Twelve fibre splices and their spare fibre are kept in a tray that lifts out of a rack enclosure, 4,000 a year; bends must stay at 30 mm radius or more, and a second tray must stack on it within 30 mm. From an M5 stud's axis, x across and y back, floor pegs 4 mm wide and 0.9 high stand at x ±35, where the cover's own 4 mm pegs also enter 2.5 mm from above, and a 7.6 mm nut neck follows the stud 2.5 mm down. Two splice combs, 22 long in x and reaching y ±38.6, plug in with 3 mm pegs at x ±6, y ±17, and have end ledges 5 mm high to be latched; pigtails enter at the rear left through a 10 mm long rubber grip squeezed to 9 mm, the cable's tube arrives front left or rear right, and there is room for 170 × 105.

The bend radius sets the plan. Two drums of 30 mm radius, centred at x ±40, span 140 mm; a 6 mm lane and a 1.5 mm wall at each end make 155. Across, the combs, nearly 6 mm of lane and the walls make 92. Each drum is an arc of 240 degrees, open towards the splices so that fibre can cross to them.

It is moulded in ABS, 8 mm high, with a 1.2 mm floor and 1 degree of draft, so two stack in 16 mm. Six tabs keep springy fibre down. Four catches hook 0.3 mm over the combs' ledges. Windows in the floor let the tool's steel form tabs and catches from below.

Bosses at x ±35 are bored right through with 0.3 mm play a side, so one pair serves the pegs below and above. A rib beside the inlet backs the rubber grip. Slots front left and rear right take ties for the cable's tube, and the front right corner is open for fibre going on to the next tray.

The part in FreeCAD (millimetres):

```python
"""Cassette."""

import FreeCAD as App
import Part
from FreeCAD import Vector
from math import cos, degrees, radians, sin, tan

KEY_X = 35
KEY_D = 4
ROOT_R = 0.4
CASSETTE_L, CASSETTE_W, CASSETTE_H, CASSETTE_END_W, SHOULDER_X = 155, 92, 8, 83, 50
WALL = 1.5
BASE_T = 1.2
DRAFT = 1
SMALL_D = 2.2
BORE_D, PEG_PLAY = 5.5, 0.3
HOLE_X, NOTCH_X, TIE_X, NOTCH_W, NOTCH_H = (35, 45), 22, (61, 67), 4, 2
END_HOLE_Y = 5.5
END_BLOCK_W, END_BLOCK_L = 34, 3
TIE_SLOT_L = 6.5  # the cable's tube is tied to the wall at the front left or rear right, and so runs against the pigtails
DRUM_X, DRUM_R, DRUM_ARC = 40, 30, 240  # a turn drawn snug lies on the two drums and the splice combs' outer sides
TAB_X, FIBRE_TAB_W, SIDE_TAB_L, END_TAB_L = 29, 8, 5.5, 4
CATCH_Y, CATCH_W, CATCH_T, CATCH_BARB, CATCH_PLAY = 20, 5, 1.1, 0.45, 0.15
HOLDER_Y = 25
HOLDER_L = 22
HOLDER_PEG = (6, -8)
HOLDER_PEG_D = 3
LEDGE_H = 5
INLET_W = 9
GRIP_L = 10
RIB_T = 2
INLET_Y = CASSETTE_END_W / 2 - WALL - INLET_W / 2
NECK_BORE = 8.2
SIDES = (-1, 1)
UP = Vector(0, 0, 1)


def cassette_outline(inset=0):
    x, y, end = CASSETTE_L / 2, CASSETTE_W / 2 - inset, CASSETTE_END_W / 2 - inset
    shoulder = SHOULDER_X - inset * tan(radians(22.5))
    quarter = [(x, end), (shoulder + y - end, end), (shoulder, y)]
    half = quarter + [(-u, v) for u, v in reversed(quarter)]
    return half + [(-u, -v) for u, v in half]


CATCH_X = HOLDER_L / 2 + CATCH_PLAY
CATCH_Z = BASE_T + LEDGE_H + CATCH_PLAY
HOLDER_PEGS = [(u * HOLDER_PEG[0], v * (HOLDER_Y + HOLDER_PEG[1])) for u in SIDES for v in SIDES]
NOTCHES = [(u * NOTCH_X, v * CASSETTE_W / 2) for u in SIDES for v in SIDES]
TIES = [(s * x, s * CASSETTE_END_W / 2) for x in TIE_X for s in SIDES]


def polygon(points, z=0):
    corners = [Vector(px, py, z) for px, py in points]
    return Part.Face(Part.makePolygon(corners + corners[:1]))


def rectangle(x, y, length, width):
    return [(x + u * length / 2, y + v * width / 2) for u, v in ((-1, -1), (1, -1), (1, 1), (-1, 1))]


def drafted(points, z, height):
    """A solid on a counterclockwise polygon, its sides leaning in by DRAFT and rounded at re-entrant corners."""
    lean = height * tan(radians(DRAFT))
    foot = [Vector(px, py, z) for px, py in points]
    inward = [UP.cross(q - p).normalize() for p, q in zip(foot, foot[1:] + foot[:1])]
    faces, arcs, arrive, leave = [polygon(points, z)], [], [], []
    for corner, before, after in zip(foot, inward[-1:] + inward[:-1], inward):
        top = corner + UP * height
        middle = before + after
        if before.cross(after).z > 0:
            meet = top + middle * (lean / (1 + before.dot(after)))
            arrive.append(meet)
            leave.append(meet)
            arcs.append([])
        else:
            start, end = top + before * lean, top + after * lean
            arrive.append(start)
            leave.append(end)
            arcs.append([Part.Arc(start, top + middle * (lean / middle.Length), end).toShape()])
            faces.append(Part.makeLine(corner, end).revolve(corner, UP, degrees(before.getAngle(after))))
    rim = []
    for i in range(len(foot)):
        j = (i + 1) % len(foot)
        faces.append(Part.Face(Part.makePolygon([foot[i], foot[j], arrive[j], leave[i], foot[i]])))
        rim += arcs[i] + [Part.makeLine(leave[i], arrive[j])]
    faces.append(Part.Face(Part.Wire(rim)))
    return Part.makeSolid(Part.makeShell(faces))


def slots(points, length, z):
    return [
        Part.makeBox(NOTCH_W, length, NOTCH_H, Vector(px - NOTCH_W / 2, py - length / 2, z))
        for px, py in points
    ]


def fibre_tabs(width, start=0, trim=0):
    """The rectangles of the six fibre tabs, begun further in from the walls by start and shortened by trim."""
    side, end = SIDE_TAB_L - trim, END_TAB_L - trim
    x = (CASSETTE_L - WALL) / 2 - start - end / 2
    y = (CASSETTE_W - WALL) / 2 - start - side / 2
    return (
        [rectangle(u * TAB_X, v * y, width, side) for u in SIDES for v in SIDES]
        + [rectangle(s * x, 0, end, width) for s in SIDES]
    )


def cassette_windows():
    """The openings under tabs and catches, the notches in the lower edge, and the floor's slots for cable ties."""
    under_tabs = [
        drafted(tab, 0, CASSETTE_H - WALL)
        for tab in fibre_tabs(FIBRE_TAB_W + 1.5, start=WALL, trim=0.5)
    ]
    under_catches = [
        drafted(rectangle(u * (CATCH_X + 0.1 - 1), v * CATCH_Y, 2, CATCH_W + 1.5), 0, CATCH_Z)
        for u in SIDES for v in SIDES
    ]
    notches = slots(NOTCHES, 3 * WALL, 0)
    ties = slots(TIES, 2 * TIE_SLOT_L, 0)
    return under_tabs + under_catches + notches + ties


def cassette_side_holes():
    """The small holes through the four walls."""
    holes = []
    reach = WALL + 0.5
    for s in SIDES:
        for u in SIDES:
            start = Vector(s * CASSETTE_L / 2 - reach, u * END_HOLE_Y, CASSETTE_H / 2)
            holes.append(Part.makeCylinder(SMALL_D / 2, 2 * reach, start, Vector(1, 0, 0)))
            for at in HOLE_X:
                start = Vector(u * at, s * CASSETTE_W / 2 - reach, CASSETTE_H / 2)
                holes.append(Part.makeCylinder(SMALL_D / 2, 2 * reach, start, Vector(0, 1, 0)))
    return holes


def drum_point(radius, side):
    angle = radians(side * DRUM_ARC / 2)
    return DRUM_X + radius * cos(angle), radius * sin(angle)


x, y, rise = CASSETTE_L / 2, CASSETTE_W / 2, CASSETTE_H - BASE_T
lean = rise * tan(radians(DRAFT))
base = polygon(cassette_outline()).extrude(Vector(0, 0, BASE_T))

# drums, end blocks and key sockets
section = [
    Vector(*drum_point(radius, -1), z)
    for radius, z in (
        (DRUM_R - WALL, BASE_T),
        (DRUM_R, BASE_T),
        (DRUM_R - lean, CASSETTE_H),
        (DRUM_R - WALL + lean, CASSETTE_H),
    )
]
drum = Part.Face(Part.makePolygon(section + section[:1])).revolve(Vector(DRUM_X, 0, 0), UP, DRUM_ARC)
drum_ends = []
for side in SIDES:
    centre = Vector(*drum_point(DRUM_R - WALL / 2, side), BASE_T)
    drum_end = Part.makeCone(WALL / 2, WALL / 2 - lean, rise, centre, UP, 180)
    drum_ends.append(drum_end.rotated(centre, UP, 90 + side * (DRUM_ARC / 2 - 90)))
drum = drum.multiFuse(drum_ends).removeSplitter()

block_x, block_y = x - END_BLOCK_L, END_BLOCK_W / 2
end_block = drafted([
    (x, -block_y), (x, block_y), (block_x, block_y), (block_x, block_y - WALL),
    (x - WALL, block_y - WALL), (x - WALL, WALL - block_y), (block_x, WALL - block_y), (block_x, -block_y),
], BASE_T, rise)
socket_r = KEY_D / 2 + PEG_PLAY + WALL
key_socket = Part.makeCone(socket_r, socket_r - lean, rise, Vector(KEY_X, 0, BASE_T))
fittings = [drum, end_block, key_socket]
fittings += [fitting.rotated(Vector(0, 0, 0), UP, 180) for fitting in fittings]

# the front right corner is open, for fibre that passes on to a stacked cassette
outer, inner = cassette_outline(), cassette_outline(WALL)
rear_wall = outer[:6] + inner[5::-1]
front_wall = outer[6:10] + [(SHOULDER_X, WALL - y + WALL * tan(radians(22.5)))] + inner[9:5:-1]
walls = [drafted(wall, BASE_T, rise) for wall in (rear_wall, front_wall)]

# rib beside the pigtail inlet
rib = drafted(
    rectangle(-x + GRIP_L / 2, INLET_Y - INLET_W / 2 - RIB_T / 2, GRIP_L, RIB_T), BASE_T, rise
)

neck_r = NECK_BORE / 2 + WALL
neck = Part.makeCone(neck_r, neck_r - lean, rise, Vector(0, 0, BASE_T)).cut(
    Part.makeCone(NECK_BORE / 2, NECK_BORE / 2 + lean, rise, Vector(0, 0, BASE_T))
)

catch = [
    (-0.1 - CATCH_T, BASE_T),
    (CATCH_BARB + 0.1, BASE_T),
    (CATCH_BARB, CATCH_Z + 0.2),
    (-0.3, CASSETTE_H - 0.2),
    (-CATCH_T, CASSETTE_H - 0.2),
]
catches = []
for u in SIDES:
    for v in SIDES:
        profile = [Vector(u * (CATCH_X - across), v * CATCH_Y - CATCH_W / 2, up) for across, up in catch]
        catches.append(Part.Face(Part.makePolygon(profile + profile[:1])).extrude(Vector(0, CATCH_W, 0)))

cassette = base.multiFuse(fittings + walls + [rib, neck] + catches).removeSplitter()

floor = max(
    (f for f in cassette.Faces if abs(f.CenterOfMass.z - BASE_T) < 0.01),
    key=lambda f: f.Area,
)
islands = [w for w in floor.Wires if not w.isSame(floor.OuterWire)]
cassette = cassette.makeFillet(ROOT_R, [e for island in islands for e in island.Edges])

tabs = []
corner_r = 0.5
for core in fibre_tabs(FIBRE_TAB_W - 2 * corner_r, start=corner_r, trim=2 * corner_r):
    face = polygon(core, BASE_T)
    lower = face.makeOffset2D(corner_r).Wires[0]
    upper = face.makeOffset2D(corner_r - lean).Wires[0]
    upper.translate(Vector(0, 0, rise))
    tabs.append(Part.makeLoft([lower, upper], True, True))

upper_notches = slots(NOTCHES + TIES, 3 * WALL, CASSETTE_H - NOTCH_H)

bore_sizes = [(0, 0, BORE_D / 2)]
bore_sizes += [(s * KEY_X, 0, KEY_D / 2 + PEG_PLAY) for s in SIDES]
bore_sizes += [(px, py, (HOLDER_PEG_D + PEG_PLAY) / 2) for px, py in HOLDER_PEGS]
bores = [
    Part.makeCone(r, r + CASSETTE_H * tan(radians(DRAFT / 2)), CASSETTE_H, Vector(px, py, 0))
    for px, py, r in bore_sizes
]

cassette = (
    cassette.multiFuse(tabs)
    .cut(cassette_windows())
    .cut(upper_notches)
    .cut(bores)
    .cut(cassette_side_holes())
    .removeSplitter()
)

result = cassette
Part.show(result)
```
